A patient's forearm, in a brace 72 mm wide and 62 mm thick, rests in this shell on 5 mm of padding and enters from the inner side. The shell tilts on a 34 mm flange against its outer wall, 52 mm from the forearm's centre plane; the tilt axis should pass through the forearm's centre, and two M4 screws sit 12 mm either side of it along the arm. Accessories use M3 screws at 28 and 40 mm along the arm, 7 mm below the axis, and at 33 and 41 mm, 7 mm above. A 5 mm stainless wire for the elbow pads is welded underneath. The load is 53 N. The yearly need is 120, half for each arm.

One high wall, a floor and a low inner edge let the arm slide in sideways. I cut the shell from 2.5 mm stainless 304, which takes the welded wire and M3 threads, bend it and paint it.

Half the brace, the padding and the sheet add up to 31 + 5 + 2.5 = 38.5 mm, so the floor's underside lies 38 mm below the tilt axis. The outer wall rises at a 20 mm inside radius to 21 mm above the axis. The inner edge only curls up by 25°, with its corners well rounded.

The arm's 53 N acts about 50 mm from the wall, 2.7 N m. If only the flange's 34 mm of width carried that, the stress would be 75 MPa, well below yield.

The floor is 124 mm long, and the wall narrows to 76 mm at its top. Both ends are alike, with the M3 holes repeated at each, so one piece serves left and right arms.

CAD program (build123d, mm):

```python
"""Cradle shell: x toward the outer wall from the forearm's centre plane, y along the arm, z up from the floor's underside. The tilt axis runs along x at y = 0, z = 38."""

import math
from build123d import *

TRUNNION_SCREW = 12
CRADLE_L, CRADLE_W, CRADLE_T, CRADLE_R, CRADLE_LOW = 124, 104, 2.5, 20, 38
CRADLE_HIGH, CRADLE_TOP_L, CRADLE_CORNER = 21, 76, 8
LIP_L, LIP_R, LIP_FLARE, LIP_END = 100, 30, 25, 5  # the inner side is open, and only curls up under the forearm
SHELL_SCREWS = [(28, -7), (40, -7), (33, 7), (41, 7)]  # M3 seats for accessories in the outer wall, from the tilt axis; button heads close the rear ones
CRADLE_FLAT = CRADLE_W / 2 - CRADLE_T - CRADLE_R


def outline(corners, plane=Plane.XY):
    """A polygon; a third number rounds that corner."""
    with BuildSketch(plane) as sketch:
        Polygon(*[c[:2] for c in corners], align=None)
        for x, y, radius in (c for c in corners if len(c) == 3):
            fillet(sketch.vertices().sort_by_distance((x, y, 0))[0], radius)
    return sketch.sketch


def both_sides(corners):
    """Corners at +y, and the same mirrored."""
    return [*[(c[0], -c[1], *c[2:]) for c in corners], *corners[::-1]]


def facing(at, way):
    """A place whose z looks that way."""
    return Plane(origin=at, z_dir=way).location


def neutral(radius, thickness):
    """Where the neutral fibre lies in a bend."""
    return 0.38 if radius <= thickness else 0.43 if radius <= 3 * thickness else 0.5


def bend_zones(thickness, steps, way=1):
    """(flat length, inner radius, angle) steps out from x = 0, as (start, end, radius, angle) in the flat."""
    zones, x = [], 0
    for length, radius, angle in steps:
        start = x + length
        x = start + math.radians(abs(angle)) * (radius + neutral(radius, thickness) * thickness)
        zones.append((way * start, way * x, radius, angle))
    return zones


def folded(flat, thickness, ahead, behind=()):
    """A flat blank, bent across x in the zones ahead of x = 0 and behind it."""
    def between(a, b):
        cut = flat & Face.make_rect(abs(b - a), 4000, Plane(((a + b) / 2, 0, 0)))
        return cut.faces() if cut else []

    with BuildPart() as piece:
        for way, zones in ((1, ahead), (-1, behind)):
            place, x = Location(), 0
            for start, end, radius, angle in [*zones, (way * 4000, 0, 0, 0)]:
                for face in between(x, start):
                    extrude(place * face, thickness, dir=Plane(place).z_dir)
                if angle:
                    axis = Axis((start, 0, thickness + radius if angle > 0 else -radius), (0, -way * angle, 0))
                    for box in (face.bounding_box() for face in between(start, end)):
                        edge = Face.make_rect(box.size.Y, thickness, Plane((start, box.center().Y, thickness / 2), (0, 1, 0), (1, 0, 0)))
                        revolve(place * edge, axis.located(place), abs(angle))
                    place, x = place * Pos(axis.position) * Rot(0, -way * angle, 0) * Pos(-axis.position) * Pos(start - end, 0, 0), end
    return piece.part


def trough_blank(depth, thickness, screw_hole=0):
    """One layer of the forearm cradle, so far above the shell's underside: x across it, the high outer wall ahead, the low lip behind."""
    inward = depth + thickness - CRADLE_T
    ahead, behind = bend_zones(thickness, [(CRADLE_FLAT, CRADLE_R - inward, 90)]), bend_zones(thickness, [(1, LIP_R - inward, LIP_FLARE)], -1)
    wall, half = ahead[0][1], CRADLE_L / 2
    axis = wall + CRADLE_LOW - CRADLE_T - CRADLE_R
    with BuildSketch() as blank:
        add(outline(both_sides([(behind[0][1] - LIP_END, LIP_L / 2, LIP_END - 1), (2, LIP_L / 2, CRADLE_CORNER), (CRADLE_FLAT - 3, half, CRADLE_CORNER),
                                (wall + 3, half, CRADLE_CORNER), (axis + CRADLE_HIGH, CRADLE_TOP_L / 2, CRADLE_CORNER)])))
        if screw_hole:
            with Locations((axis, TRUNNION_SCREW), (axis, -TRUNNION_SCREW)):
                Circle(screw_hole / 2, mode=Mode.SUBTRACT)
    return blank.sketch, thickness, ahead, behind


def cradle_shell_blank():
    """Alike at both ends, so it serves both sides."""
    return trough_blank(0, CRADLE_T, 4.5)


SHELL_TAPS = [(CRADLE_W / 2, end * x, CRADLE_LOW + z) for end in (-1, 1) for x, z in SHELL_SCREWS]

with BuildPart() as shell:
    add(folded(*cradle_shell_blank()))
    with Locations(*[facing(tap, (1, 0, 0)) for tap in SHELL_TAPS]):
        Hole(3 / 2, CRADLE_T)  # M3

result = shell.part
```
